At the right of a dispensing robot's base, this part joins the bed to one of two columns of a bridge, whose 5.3 kg head accelerates sideways at 5 m/s². Take x = 0 on the column's centre line (outward positive), z = 0 under the thin pad at its foot and y = 0 at the rear panel's outer face: the column, 25 x 94 mm, has M6 threads at y = 22, 40, 58 and 76 and, for 5 mm pins that stand in this part, a round hole at y = 8 and a long one at y = 90, a cable duct ahead of it has an M4 thread at y = 124 and needs a 16 x 20 mm way at x = 0.5, y = 109, and the bed's edge, at x = -12.7, has its underside at z = -12 with M4 threads (y = 22, 140, 262, 335, 372 and 397) and two 5 mm pins (y = 70 and 315) at x = -19. On the same line a chassis with the circuit boards hangs from this part by M4 studs at y = 43, 245 and 352. The rear panel is 2 mm thick and takes M3 screws at x = 8, z = -5 and -112.5, the nose starts at y = 410, and a bottom cover with rubber feet closes the base at z = -115.5, with M4 screws at x = 0 (cover y = 150 and 270, feet y = 31 and 392); 400 are needed a year.

The column must stand square to the bed, so the two faces that decide this belong on one piece and in one set-up. An extruded 6063-T6 section supplies them with 0.5 mm of stock: a top flange 6 mm thick under the column and, beside it, a ledge 6 mm thick under the bed. Both are milled and reamed without moving the part.

The column's pins are pressed into round reamed holes in the flange and reach up through the pad into the column, whose long hole takes up any error in their spacing. For the bed's two pins the ledge has one round hole and one that is 1 mm longer, so their spacing cannot force the joint.

The outer wall needs only 3 mm; it closes the base and joins the flanges. The lower flange, 6 mm thick, has threads for cover and feet. It also has 11 mm holes in line with the column screws, because those go in from below and their heads and driver must pass. The rear panel's screws enter the section's end where the flanges meet the wall.

The model, in build123d:

```python
"""Right side frame."""

from build123d import *

UP = (0, 0, 1)
DOWN = (0, 0, -1)
FRONT = (0, 1, 0)
BACK = (0, -1, 0)
CUT = Mode.SUBTRACT
PITCH = {2: 0.4, 3: 0.5, 4: 0.7, 6: 1}
CLEAR = {2: 2.4, 3: 3.4, 4: 4.5, 6: 6.6}
DOWEL_D = 5
LEAD_IN = 0.5
SLIP = 0.04
DOWEL_PLAY = 1  # the second dowel of each pair stands in a hole so much longer, which points at the first
WIDTH, BASE_H, FOOT_H, PANEL_T, SEAM_Y = 325, 117, 10, 2, 410
HALF, DECK_Z = WIDTH / 2, FOOT_H + BASE_H
COLUMN_W = 25
COLUMN_X = HALF - COLUMN_W / 2
SIDE_WALL = 3
FLANGE_T = 6
BOTTOM_T = 1.5
LEDGE_TOP, LEDGE_UNDER, LEDGE_X, DECK_DOWELS_Y = -12, -18, 131, (70, 315)
STOCK = 0.5
DECK_SCREWS_Y = (22, 140, 262)
TIE_SCREWS_Y = (372, 397)
BOTTOM_SCREWS_Y, FEET_Y = (150, 270), (31, 392)
FLOOR_Z = FOOT_H + BOTTOM_T
PORT_X, PORT_TOP_Z, PORT_LOW_Z = 158, DECK_Z - 5, FLOOR_Z + FLANGE_T / 2
COLUMN_PORTS = (22, 40, 58, 76)
COLUMN_DOWELS = (8, 90)
DUCT_PORT = 124
CABLE_SLOT_AT, CABLE_SLOT, CABLE_SLOT_R = (0.5, 109), (16, 20), 4  # it passes a four-way VH plug
CHASSIS_ROWS = {-1: (43, 352), 1: (43, 245, 352)}
BOND_Y = 335


def place(point, normal=UP, x_dir=None):
    """A place whose z points along the normal."""
    return Location(Plane(point, x_dir=x_dir, z_dir=normal))


def block(x, y, z, mode=Mode.ADD):
    """A box between two values on each axis."""
    with Locations((sum(x) / 2, sum(y) / 2, sum(z) / 2)):
        Box(abs(x[1] - x[0]), abs(y[1] - y[0]), abs(z[1] - z[0]), mode=mode)


def about(size, middle=0):
    return middle - size / 2, middle + size / 2


def drilled(d, depth, face, points):
    """Holes into the face that looks this way."""
    with Locations(*[place(p, face) for p in points]):
        Cylinder(d / 2, depth, align=(Align.CENTER, Align.CENTER, Align.MAX), mode=CUT)


def tapped(size, depth, face, points):
    """Tapped holes; the core is drilled two pitches deeper."""
    drilled(size, depth, face, points)
    drilled(size - PITCH[size], depth + 2 * PITCH[size], face, points)


def countersunk(d, hole, face, points):
    with Locations(*[place(p, face) for p in points]):
        Cone(hole / 2, d / 2, (d - hole) / 2, align=(Align.CENTER, Align.CENTER, Align.MAX), mode=CUT)


def seat(d, depth, face, points):
    """Reamed or bored holes, H7, with a lead-in."""
    drilled(d, depth, face, points)
    countersunk(d + 2 * LEAD_IN, d, face, points)


def dowel_holes(d, depth, face, points):
    """For a pair of dowels that stand in the other piece: a reamed hole and a long hole, each with a lead-in."""
    first, second = map(Vector, points)
    seat(d, depth, face, [first])
    for grow, amount, taper in ((0, depth, 0), (2 * LEAD_IN, LEAD_IN, 45)):
        with BuildSketch(Plane(second, x_dir=second - first, z_dir=-Vector(face))) as shape:
            SlotCenterToCenter(DOWEL_PLAY, d + SLIP + grow)
        extrude(shape.sketch, amount, taper=taper, mode=CUT)


def along_y(section, y0, y1):
    """A section in (x, z), extruded from y0 to y1."""
    extrude(Plane.XZ.offset(-y0) * section, y1 - y0, dir=FRONT)


def outline(*points, mode=Mode.ADD):
    """A polygon through the points as they stand."""
    turn = sum(a[0] * b[1] - b[0] * a[1] for a, b in zip(points, points[1:] + points[:1]))
    Polygon(*(points if turn > 0 else points[::-1]), align=None, mode=mode)


def cable_slot(grow=0):
    with BuildSketch() as shape:
        RectangleRounded(CABLE_SLOT[0] + 2 * grow, CABLE_SLOT[1] + 2 * grow, CABLE_SLOT_R + grow)
    return shape.sketch


SIDE_PORTS = [(PORT_X - COLUMN_X, z - DECK_Z) for z in (PORT_TOP_Z, PORT_LOW_Z)]


def side_section():
    """The right side frame about the column's centre line, as extruded, with stock on its top and in its rebate."""
    out, wall, low = COLUMN_W / 2, COLUMN_W / 2 - SIDE_WALL, FLOOR_Z - DECK_Z
    ledge = LEDGE_X - COLUMN_X - 6
    with BuildSketch() as section:
        outline((out, STOCK), (-out - STOCK, STOCK), (-out - STOCK, LEDGE_TOP + STOCK), (ledge, LEDGE_TOP + STOCK), (ledge, LEDGE_UNDER), (4 - out, LEDGE_UNDER),
                (4 - out, -FLANGE_T), (5.4, -FLANGE_T), (5.4, -9), (wall, -9), (wall, low + FLANGE_T), (-9, low + FLANGE_T), (-9, low), (wall, low),
                (wall, -BASE_H), (out, -BASE_H))
    return section.sketch


side = 1

low, ledge = FLOOR_Z - DECK_Z, LEDGE_X - COLUMN_X
with BuildPart() as frame:
    along_y(side_section(), PANEL_T, SEAM_Y)
    block(about(2 * COLUMN_W), (0, SEAM_Y), (0, STOCK), CUT)
    block((-2 * COLUMN_W, -COLUMN_W / 2), (0, SEAM_Y), (LEDGE_TOP, STOCK), CUT)
    tapped(3, 8, BACK, [(x, PANEL_T, z) for x, z in SIDE_PORTS])
    drilled(CLEAR[6], FLANGE_T, UP, [(0, y, 0) for y in COLUMN_PORTS])
    seat(DOWEL_D, FLANGE_T, UP, [(0, y, 0) for y in COLUMN_DOWELS])
    drilled(CLEAR[4], FLANGE_T, UP, [(0, DUCT_PORT, 0)])
    drilled(11, FLANGE_T, DOWN, [(0, y, low) for y in (*COLUMN_PORTS, DUCT_PORT)])  # way for the column screws and their driver
    tapped(4, FLANGE_T, DOWN, [(0, y, low) for y in BOTTOM_SCREWS_Y + FEET_Y])
    drilled(CLEAR[4], LEDGE_TOP - LEDGE_UNDER, UP, [(ledge, y, LEDGE_TOP) for y in (*DECK_SCREWS_Y, BOND_Y, *TIE_SCREWS_Y)])
    dowel_holes(DOWEL_D, LEDGE_TOP - LEDGE_UNDER, UP, [(ledge, y, LEDGE_TOP) for y in DECK_DOWELS_Y])
    tapped(4, LEDGE_TOP - LEDGE_UNDER, UP, [(ledge, y, LEDGE_TOP) for y in CHASSIS_ROWS[side]])
    extrude(Pos(*CABLE_SLOT_AT) * cable_slot(), -10, mode=CUT)

result = frame.part
```
